This shaft is the last but one in the gear train that rolls a robot's forearm. Distances run along it from the inner face of its rear ball bearing, 10 × 22 × 6 mm. A 61-tooth wheel with a 12 mm bore and a 4 × 8 mm key drives it, and occupies 11 to 20 mm. It drives an output gear of 84 teeth, module 1.25, at 63.125 mm centres, between 20.5 and 30 mm, and a sprung gear of the same teeth from there to 34 mm. The front bearing, 12 × 28 × 8 mm, begins at 35 mm. Between 1 and 10 mm a neighbouring wheel's teeth come within 7.5 mm of the axis. The output peaks at 90 N·m and turns at 400°/s, in grease. 1,500 a year.

The centre distance leaves 2 × 63.125/1.25 − 84 = 17 teeth. Their root circle is 18.1 mm, so a separate pinion on a 12 mm keyed seat would have barely 1.3 mm of metal over its keyway. The teeth are therefore cut in the shaft itself.

It is turned from 16MnCr5, its key seat milled, then hobbed and case-hardened, with journals and wheel seat ground. The steps beside the teeth are smaller than the root circle, so the hob runs out freely. The teeth are 14 mm long and cover both gears.

The wheel seat is 12.02 mm for a light press. Behind it the shaft drops to 11.8 mm, which lets the wheel slide up from the rear and clears the neighbouring teeth by 1.6 mm.

The peak torque is 90 × 17/84 = 18 N·m. Through the key seat, taken as a 9.5 mm core, that gives about 108 MPa in shear. A 15 mm collar, 1 mm long, backs the front bearing.

The model, in build123d:

```python
"""J4 second shaft, drawn along z from rear to front. The brief's zero, the inner face of the rear bearing, lies at z = 105."""

import math
from collections import namedtuple
from build123d import *

PRESS = 0.02
JOURNAL_GRIP = 0.01
Gear = namedtuple("Gear", "module teeth start end")
Round = namedtuple("Round", "outside inside edge", defaults=((), 0.5))  # steps of (diameter, from, to) along z, and the chamfer
Bearing = namedtuple("Bearing", "bore outer width")
Key = namedtuple("Key", "side length seat hub")  # DIN 6885: depth in the shaft and in the hub


def polar(d, angles, centre=(0, 0)):
    return [(centre[0] + d / 2 * math.cos(math.radians(a)), centre[1] + d / 2 * math.sin(math.radians(a))) for a in angles]


def journal(bearing):
    return bearing.bore + JOURNAL_GRIP


SHAFT_BEARING, HEAVY_BEARING = Bearing(10, 22, 6), Bearing(12, 28, 8)
J4_KEY = Key(4, 8, 2.5, 1.8)
BACKLASH = 0.1
CASE_FRONT = 140
J4_FIRST = Gear(1, 17, 115, 125.5)
J4_SECOND = Gear(1.25, 17, 125, 139)
J4_SHAFT_X = 99


def tip_d(gear):
    return gear.module * (gear.teeth + 2)


def teeth_step(gear):
    return (tip_d(gear), gear.start, gear.end)


JOURNAL, HEAVY_JOURNAL = journal(SHAFT_BEARING), journal(HEAVY_BEARING)
J4_SECOND_BLANK = Round([(JOURNAL, J4_SHAFT_X, 105), (11.8, 105, J4_FIRST.start), (12 + PRESS, J4_FIRST.start, J4_SECOND.start), teeth_step(J4_SECOND), (15, J4_SECOND.end, CASE_FRONT), (HEAVY_JOURNAL, CASE_FRONT, 148)], (), 0.3)


def cut(*solids):
    add(solids, mode=Mode.SUBTRACT)


def revolved(points):
    with BuildPart(mode=Mode.PRIVATE) as part:
        with BuildSketch(Plane.XZ):
            Polygon(*points, align=None)
        revolve(axis=Axis.Z)
    return part.part


def stepped(steps, edge, side):
    """Radius and z along the outside (side 1) or the bore (side -1) of a turned piece, each free corner chamfered."""
    points = []
    for k, (d, start, end) in enumerate(steps):
        r = d / 2
        free = [n not in range(len(steps)) or min(side * (d - steps[n][0]), end - start) > 2 * edge + 0.2 for n in (k - 1, k + 1)]
        points += [(r - side * edge, start), (r, start + edge)] if free[0] else [(r, start)]
        points += [(r, end - edge), (r - side * edge, end)] if free[1] else [(r, end)]
    return points


def turned(shape):
    outside = stepped(shape.outside, shape.edge, 1)
    inside = stepped(shape.inside, shape.edge, -1) or [(0, outside[0][1]), (0, outside[-1][1])]
    if inside[0][1] > outside[0][1]:  # a blind recess
        inside = [(0, outside[0][1]), (0, inside[0][1]), (inside[1][0], inside[0][1]), *inside[2:]]
    return revolved(outside + inside[::-1])


def backlash(gear):
    """What comes off a gear's teeth: half of its mesh's play."""
    return BACKLASH * gear.module / 2


def hob(gear):
    """Cuts involute teeth of 20 degrees, with a tooth on +x."""
    m, z, pressure = gear.module, gear.teeth, math.radians(20)
    pitch, base, root, tip = m * z / 2, m * z / 2 * math.cos(pressure), m * (z / 2 - 1.25), m * (z / 2 + 1.1)

    def flank(r, side):
        roll = math.acos(min(base / r, 1))
        tooth = (math.pi * m / 2 - backlash(gear)) / (2 * pitch) + math.tan(pressure) - pressure - math.tan(roll) + roll
        return polar(2 * r, [side * math.degrees(math.pi / z - tooth)])[0]

    low = max(base, root)
    with BuildSketch(Plane.XY.offset(gear.start), mode=Mode.PRIVATE) as gap:
        with BuildLine():
            for side in (1, -1):
                ThreePointArc(flank(low, side), flank(pitch, side), flank(tip, side))
                if low > root:
                    Line(flank(root, side), flank(low, side))
            Line(flank(root, 1), flank(root, -1))
            ThreePointArc(flank(tip, 1), (tip + m / 4, 0), flank(tip, -1))
        make_face()
    tool = Solid.extrude(gap.sketch.face(), (0, 0, gear.end - gear.start))
    cut(*[Rot(0, 0, (k + 0.5) * 360 / z) * tool for k in range(z)])


def key_place(d, z, key):
    """Where a key lies in a shaft along z: on the floor of its seat, on +x."""
    return Plane((d / 2 - key.seat, 0, z), (0, 0, 1), (1, 0, 0)).location


def seat_of(blank):
    """Diameter and middle of the seat that a shaft's wheel is pressed on."""
    d, start, end = next(step for step in blank.outside if math.isclose(step[0] % 1, PRESS))
    return round(d), (start + end) / 2


def make_key(key):
    with BuildPart() as part:
        with BuildSketch():
            SlotOverall(key.length, key.side)
        extrude(amount=key.side)
    return part.part


blank = J4_SECOND_BLANK
gear = J4_SECOND
key = J4_KEY

with BuildPart() as shaft:
    add(turned(blank))
    hob(gear)
    cut(key_place(*seat_of(blank), key) * make_key(key))

result = shaft.part
```
